When the protective lid over a robotic mower's touchscreen is shut, it must come to rest softly and without rattling, with its inner face 2 mm above the screen housing. The stops sit in two facing pairs, one of each pair on the lid and one on the housing, 71 mm to either side of the middle and 71 mm below the hinge. Both surfaces are flat, smooth plastic, and a small magnetic catch pulls them together. They live in sun and rain, and 8,000 are needed a year.

Two equal pads share the 2 mm gap, so each is 1 mm thick and the same piece serves lid and housing. That leaves one part to stock and nothing to mix up.

EPDM stands sun and rain and stays soft enough to quiet the lid. A flat pad needs no mould: a steel-rule die cuts it from 1 mm sheet, which is cheap even at 8,000 a year.

It measures 21 × 10 mm, which gives the glue 210 mm² on a smooth face and lets a pair still meet if one is stuck on a little askew. The corners have a 0.8 mm radius, so that they don't start to peel.

The part in OpenSCAD (millimetres):

```openscad
// Lid pad.

$fn = 96;

PAD_W = 21;
PAD_H = 10;
PAD_T = 1;
CORNER_R = 0.8;

module oblong(width, length, radius) {
    offset(r = radius)
        square([width - 2 * radius, length - 2 * radius], center = true);
}

linear_extrude(PAD_T)
    oblong(PAD_W, PAD_H, CORNER_R);
```
